A wave spring squeezes a slip brake on a motor shaft. This part passes the spring's force to the rear bearing's inner ring. Zero is that ring's outer face, positive toward the brake.

- Shaft: 24.96 mm, up to 3,030 rpm; the part turns with it.
- Bearing: inner ring 28.8 mm across. The outer ring must not be touched.
- Fixed shield round the part: a 30 mm hole from 0 to 1.5, then a 37 mm recess up to 3.5.
- Spring: 25.2 mm inside, 35 mm outside, resting at 3.5 with 190 N.
- The part slides on by hand after the bearing is in.
- 15,000 are needed a year.

The spring is wider than both the inner ring and the hole in the shield, so the part has to be a stepped ring: narrow below, wide on top. The lower step is 28.6 mm across. It presses on the inner ring alone and runs 0.7 mm clear of the hole.

The upper flange is 35 mm across, to support the spring over its full width. It is 1.5 mm thick, which leaves 0.5 mm above the recess's floor. Even with all 190 N at its rim, 3.2 mm outside the step, the flange bends with about 18 MPa.

A 25.1 mm bore slides over the shaft by hand. I turn it from 303 stainless tube, which cuts freely and needs no coating that could flake off beside a dry brake.

The model, in build123d:

```python
"""Large brake collar, drawn where it sits in the joint: the brief's zero, the inner ring's outer face, is at z = 17.5, and +z points toward the brake."""

from types import SimpleNamespace as Sizes
from build123d import *

PLAY = 0.04  # of a pilot, on the diameter


def coupling(radius):
    return Sizes(radius=radius, screw=radius - 6.5, ridge=radius - 10, waist=radius - 12, neck=radius - 12.5, pilot=radius - 15.5, bore=radius - 18.5)


MAIN = coupling(58)
LARGE = Sizes(
    name="Large", radius=MAIN.radius, wall=3.5, end=-62, port=63, blend=8,
    rim_z=39, rim_slope=21, lid_z=64, lid_slope=7, lid_r=54, lid_edge=5,
    gear=25, gear_d=110, gear_pcd=102, screw=4, screws=12, thread=7.2, ring_t=11.5,
    spline_z=-58, spline_d=85, spline_t=10, spline_pcd=77, pitch_d=64, race_d=88, inner_w=18, outer_w=16, brim_t=3, web=4,
    shaft_d=25, shaft_bore=20, bearing="6805", bearing_d=37, bearing_w=7, bearing_split=28.8, rotor_bore=30, nut_m=28, nut_t=5,
    stator_d=85, gap_d=63, stack=18, winding=5.5, tube_d=19, tube_bore=15, tube_seat=10, preload_t=0.5, puller_pcd=36, shield_web=2.3,
    catch_r=35, star_root=9, friction_d=35, wave_t=0.4, clip_t=1.2, clip_groove=23.9, clip_b=3, clip_lug=4.4,
    post_r=48.5, posts={45: 10, 135: 6, 225: 6, 315: 10}, dowels=(54, 216), spoke=16, board_d=105, board_bore=35, grommet=19, grip=3.6,
    catch_at=200, leads_at=110, flats_at=120, reader_at=270,
    plug_h=16.5, sockets={"J1": (42, 22), "J2": (42, 338), "J3": (45, 90), "J4": (33.5, 245), "J5": (33.5, 297), "J6": (46, 178), "J7": (30, 25), "J8": (32, 340), "J9": (42, 155)})
WRIST = Sizes(
    name="Wrist", radius=38.5, wall=3, end=-47.5, port=42.7, blend=6,
    rim_z=24.5, rim_slope=23, lid_z=58, lid_slope=0, lid_r=35.5, lid_edge=6,
    gear=14, gear_d=70, gear_pcd=64, screw=3, screws=8, thread=6.5, ring_t=10.5,
    spline_z=-46.5, spline_d=50, spline_t=6, spline_pcd=44, pitch_d=35.6, race_d=52, inner_w=13.5, outer_w=12, brim_t=2.5, web=3.5,
    shaft_d=17, shaft_bore=13, bearing="6803", bearing_d=26, bearing_w=5, bearing_split=19.9, rotor_bore=21, nut_m=20, nut_t=3.5,
    stator_d=50, gap_d=35, stack=14, winding=4, tube_d=12, tube_bore=9.5, tube_seat=6.5, preload_t=0.4, puller_pcd=21.5, shield_web=2,
    catch_r=22.5, star_root=6, friction_d=24, wave_t=0.2, clip_t=1, clip_groove=16.2, clip_b=2.3, clip_lug=3.8,
    post_r=29.5, posts={60: 10, 180: 10, 300: 10}, dowels=(47, 193), spoke=6, board_d=68, board_bore=26, grommet=10, grip=2.8,
    catch_at=215, leads_at=120, flats_at=260, reader_at=120,
    plug_h=10, sockets={"J1": (28.5, 277), "J2": (28.5, 326), "J3": (28.5, 90), "J4": (28.5, 141), "J5": (28, 33), "J6": (29, 247), "J7": (19.5, 251), "J8": (20.5, 348)})
STACK_Z, FRONT_Z = -15, -20  # stator's shoulder; motor side of the front bearing
MAGNET_OUT = 2
SEAL_W = 4
LIP = 1.5
WAVE_H = 3
SHIELD_T = 8
SHIELD_RECESS = 2
BOARD_POST = 10
CARRIER_POST = 15
BOARD_T = 1.6
STAR_T = 1.5
FRICTION_T = 1
LINING_T = 1
FLAT_DEPTH = 1
STAR_PAST = 1.6
STAR_LIFT = WAVE_H + FRICTION_T + LINING_T
ROD_OFF = 3.4  # the solenoid's rod bears on the pin's outer edge, 0.8 clear of the star's tips
TRACK_H, RING_HUB, RING_W, HUB_WALL, READ_GAP = 3, 3, 4.5, 3, 0.5  # both rings are read on their rims, so the standoffs' heights do not enter the gaps
READER_REACH = 6
ENCODER_WALL = 4.5
HUB_DROP = 2.5
RING_SPACE = 1
RING_T = TRACK_H + RING_HUB
READER_H = HUB_DROP + RING_T + RING_SPACE + TRACK_H
for j in (LARGE, WRIST):  # the stack, from the output to the lid
    j.race_z = j.spline_z + j.spline_t
    j.seat_z = j.race_z + j.inner_w + 1 + j.brim_t
    j.outer_z = j.seat_z - j.brim_t - j.outer_w
    j.gear_seat = j.gear_d + PLAY  # F7: the gear can follow its cam by 0.03 or more
    j.hub_z = j.spline_z - SEAL_W - 1 - j.tube_seat
    j.nose_d, j.nose_z, j.cam_z = j.shaft_d - 1, j.spline_z - SEAL_W - 0.5, j.race_z + 4
    j.floor_z = STACK_Z - j.winding - 1
    j.spring_z = FRONT_Z - j.bearing_w - WAVE_H
    j.seal_z = j.spring_z - LIP - SEAL_W
    j.lip_d = j.shaft_d + 5
    j.nut_z = STACK_Z + j.stack + MAGNET_OUT
    j.rear_z = j.nut_z + j.nut_t + 0.5
    j.deck_z = j.rear_z + j.bearing_w + LIP + SHIELD_RECESS  # top of the end shield
    j.sleeve_z, j.sleeve_r = j.deck_z - SHIELD_T, j.stator_d / 2 + j.wall
    j.star_z, j.star_r, j.solenoid_r = j.deck_z + STAR_LIFT, j.catch_r + STAR_PAST, j.catch_r + ROD_OFF
    j.clip_z = j.star_z + STAR_T + LINING_T + FRICTION_T
    j.flat_r, j.flat_z = j.shaft_d / 2 - FLAT_DEPTH, j.deck_z + WAVE_H - 1
    j.board_z = j.deck_z + BOARD_POST
    j.plug_z = j.board_z + BOARD_T + j.plug_h
    j.carrier_z = j.board_z + BOARD_T + CARRIER_POST
    j.motor_ring_z, j.motor_ring_r = j.carrier_z - READER_H - RING_HUB, j.nose_d / 2 + RING_W
    j.hub_r, j.reader_r = j.tube_d / 2 + HUB_WALL, j.motor_ring_r + READ_GAP + READER_REACH
    j.encoder_d = 2 * (j.hub_r + READ_GAP + ENCODER_WALL)
    j.encoder_pcd = j.encoder_d - ENCODER_WALL


def outline(*points, on=Plane.XZ):
    with BuildSketch(on) as sketch:
        with BuildLine():
            Polyline(*points, close=True)
        make_face()
    return sketch.sketch


LARGE.leads = {"J1": 55, "J2": 34, "J3": 75, "J4": 40, "J5": 35, "J6": 30, "J7": 50, "J8": 40, "J9": 55}
WRIST.leads = {"J1": 42, "J2": 33, "J3": 65, "J4": 30, "J5": 62, "J6": 30, "J7": 38, "J8": 35}
j = LARGE

bore, step, low, top = j.shaft_d / 2 + 0.05, j.bearing_split / 2 - 0.1, j.rear_z + j.bearing_w, j.deck_z
with BuildPart() as brake_collar:
    revolve(outline((bore, low), (step, low), (step, top - 1.5), (j.friction_d / 2, top - 1.5), (j.friction_d / 2, top), (bore, top)), Axis.Z)

result = brake_collar.part
```
